Under a test trolley's rails stand short I- and T-shaped supports, and this plate forms their heads and feet. Take its centre line as datum: an upright 10 mm thick and 125 mm long meets one face along it, and the other face lies flat against the rail or the next support, or stays free. Where it carries the rail, the rail's 6 mm wall presses on it with 1.5 kN, 22 mm to one side of the datum; elsewhere up to 2.5 kN passes through it into the upright. The next support's centre line is 92 mm away, and its plate is as wide as this one. The track stands in a clean hall, and 20 plates are needed a year.

The plate must carry a load that lands beside its upright, and offer a flat face to weld against. We saw it from mild steel flat bar, 125 mm long to match the upright and 90 mm wide, which leaves 2 mm to the neighbouring plate.

The rail's wall stands 17 mm outside the upright's face, so 1.5 kN bends the plate with 25.5 N·m. At 12 mm thickness that is 25,500 / (125 × 12² / 6) = 8.5 MPa, far below the steel's 235 MPa. The full thickness is kept over the middle 20 mm.

Bending fades toward the edges, so the inner face is milled down at 10° on both sides, to 5.8 mm at the edge. This takes off a fifth of the weight. The outer face stays flat. Paint follows after welding.

The part in CadQuery (millimetres):

```python
"""Short flange."""

import math
import cadquery as cq


def tan(degrees):
    return math.tan(math.radians(degrees))


SHORT_POST = 125
POST_FLANGE = 90
FLANGE_ROOT = 12
FLANGE_TAPER = 10
FLANGE_LAND = 20
length = SHORT_POST

tip = FLANGE_ROOT - (POST_FLANGE - FLANGE_LAND) / 2 * tan(FLANGE_TAPER)

flange = (
    cq.Workplane("YZ")
    .polyline(
        [
            (-POST_FLANGE / 2, 0),
            (POST_FLANGE / 2, 0),
            (POST_FLANGE / 2, tip),
            (FLANGE_LAND / 2, FLANGE_ROOT),
            (-FLANGE_LAND / 2, FLANGE_ROOT),
            (-POST_FLANGE / 2, tip),
        ]
    )
    .close()
    .extrude(length / 2, both=True)
)

result = flange
```
